Design the piece that holds the drive side of the rear axle in a children's mountain bike frame, 2,000 a year. Datum: the axle's centre, x forward, y up, and depth outward from a plane 67.5 mm from the bicycle's centreline.

- Chainstay: 22 mm high, 12 mm thick, ends 50 mm ahead; its axis falls 4.5 degrees forward.
- Seatstay: 18 x 12 mm outside, 13 x 7 mm inside, ends at (40, 66), rising 24.8 degrees forward.
- At these ends both stays lie between depths 0 and 12 mm.
- Axle: M10; the wheel drops out downward. A 19 mm nut clamps at depth 12 mm.
- A replaceable derailleur hanger, 8 mm thick, lies flush with the datum plane. It reaches 14 mm ahead of the axle and 16 mm above it, and runs out behind and below. Its M4 screw is at (-12.5, 8).

Stays are 6061 aluminium. Hard pedalling pulls the axle forward with about 2.1 kN here.

I mill it from 12 mm plate, in 6061 to weld to the stays and age with them. That thickness equals the stays' and fills the depth to the nut.

The axle slot is 10.1 mm wide and opens downward. Chain pull therefore presses the axle against the slot's front wall, and the rider's weight seats it in the closed top. The mouth flares to guide the wheel in.

An 8 mm deep pocket on the inner side takes the hanger, leaving 4 mm of plate behind it, tapped M4. The pocket's front and top walls stop the hanger from turning under the derailleur's pull, and its other sides are open.

At the seatstay a spigot, 12.9 x 6.9 mm and 10 mm long, stands inside the tube. It places the stay and backs the weld. Two windows lighten the plate, one above the axle and one ahead of the slot. Their corners have at least 3 mm of radius, but the upper window narrows to 5.9 mm halfway up, so a 5 mm cutter makes them.

The model, in FreeCAD:

```python
"""Right dropout."""

import math

import FreeCAD as App
import Part
from FreeCAD import Vector

BRACKET_X = 377
BRACKET_DROP = 30
SEAT_ANGLE = 75
STAY_W, STAY_WALL, STAY_R, CHAINSTAY_H, SEATSTAY_H = 12, 2.5, 4, 22, 18
CHAINSTAY_FROM = 50
SEATSTAY_FOOT = (40, 66)
SEATSTAY_AT_SEAT = 232
STAY_PLUG_L = 10
REAR_THREAD = 10
FLARE_AT = 5
HANGER_T = 8
HANGER_SCREW = (-12.5, 8)
PLAY = 0.1


def side(origin, toward):
    """Axes in the side view: X toward a point, Z toward the drive side."""
    return App.Placement(origin, App.Rotation(Vector(1, 0, 0), toward - origin))


def point(plane, x, y):
    p = plane.multVec(Vector(x, y, 0))
    return p.x, p.y


REAR = Vector(0, 0, 0)
BRACKET = Vector(BRACKET_X, -BRACKET_DROP, 0)
SEAT = BRACKET + Vector(
    -SEATSTAY_AT_SEAT * math.cos(math.radians(SEAT_ANGLE)),
    SEATSTAY_AT_SEAT * math.sin(math.radians(SEAT_ANGLE)),
    0,
)
CHAINSTAY = side(REAR, BRACKET)
SEATSTAY = side(Vector(*SEATSTAY_FOOT, 0), SEAT)


def outline(*corners):
    """A face through corners (x, y) or (x, y, radius)."""
    points = [Vector(c[0], c[1], 0) for c in corners]
    bends = []
    for i, corner in enumerate(corners):
        p = points[i]
        if len(corner) == 2:
            bends.append((p,))
            continue
        radius = corner[2]
        back = (points[i - 1] - p).normalize()
        ahead = (points[(i + 1) % len(points)] - p).normalize()
        half = back.getAngle(ahead) / 2
        setback = radius / math.tan(half)
        middle = p + (back + ahead).normalize() * (radius / math.sin(half) - radius)
        bends.append((p + back * setback, middle, p + ahead * setback))

    edges = []
    for i, bend in enumerate(bends):
        edges.append(Part.LineSegment(bends[i - 1][-1], bend[0]).toShape())
        if len(bend) == 3:
            edges.append(Part.Arc(*bend).toShape())
    return Part.Face(Part.Wire(edges))


def axle_slot(d):
    """Open toward -y, with a flared mouth."""
    half = (d + PLAY) / 2
    arc = Part.Arc(Vector(-half, 0, 0), Vector(0, half, 0), Vector(half, 0, 0)).toShape()
    mouth = Part.makePolygon([
        Vector(half, 0, 0),
        Vector(half, -FLARE_AT, 0),
        Vector(half + 5, -FLARE_AT - 10, 0),
        Vector(half + 5, -45, 0),
        Vector(-half - 5, -45, 0),
        Vector(-half - 5, -FLARE_AT - 10, 0),
        Vector(-half, -FLARE_AT, 0),
        Vector(-half, 0, 0),
    ])
    return Part.Face(Part.Wire([arc, *mouth.Edges])).extrude(Vector(0, 0, STAY_W))


def stay_plug():
    """The spigot that stands in a seatstay and backs its weld."""
    h = SEATSTAY_H - 2 * STAY_WALL - PLAY
    w = STAY_W - 2 * STAY_WALL - PLAY
    plug = Part.makeBox(STAY_PLUG_L, h, w, Vector(0, -h / 2, (STAY_W - w) / 2))
    long_edges = [e for e in plug.Edges if e.BoundBox.XLength > STAY_PLUG_L / 2]
    plug = plug.makeFillet(STAY_R - STAY_WALL, long_edges)
    plug.Placement = SEATSTAY
    return plug


low = [point(CHAINSTAY, x, y * CHAINSTAY_H / 2) for x, y in ((0, -1), (CHAINSTAY_FROM, -1), (CHAINSTAY_FROM, 1), (19, 1))]
high = [point(SEATSTAY, x, y * SEATSTAY_H / 2) for x, y in ((-21, -1), (0, -1), (0, 1), (-24, 1))]

body = outline(*low[:3], (*low[3], 18), (*high[0], 15), *high[1:3], (*high[3], 15), (-22, 14, 25), (-20, -11, 8))
upper_window = outline((-13, 20, 3), (5, 20, 4), (12, 46, 15), (26, 59, 3), (18, 64, 3), (9, 51, 15))
lower_window = outline((18, -8, 3), (42, -9, 3), (18, 7, 3))
hanger_seat = outline((-30, -20), (14, -20), (14, 16, 5), (-30, 16))  # the hanger's seat

through = Vector(0, 0, STAY_W)
result = (
    body.extrude(through)
    .cut(axle_slot(REAR_THREAD))
    .cut(upper_window.extrude(through))
    .cut(lower_window.extrude(through))
    .cut(Part.makeCylinder(2, STAY_W, Vector(*HANGER_SCREW, 0)))
    .fuse(stay_plug())
    .cut(hanger_seat.extrude(Vector(0, 0, HANGER_T)))
    .removeSplitter()
)
Part.show(result)
```
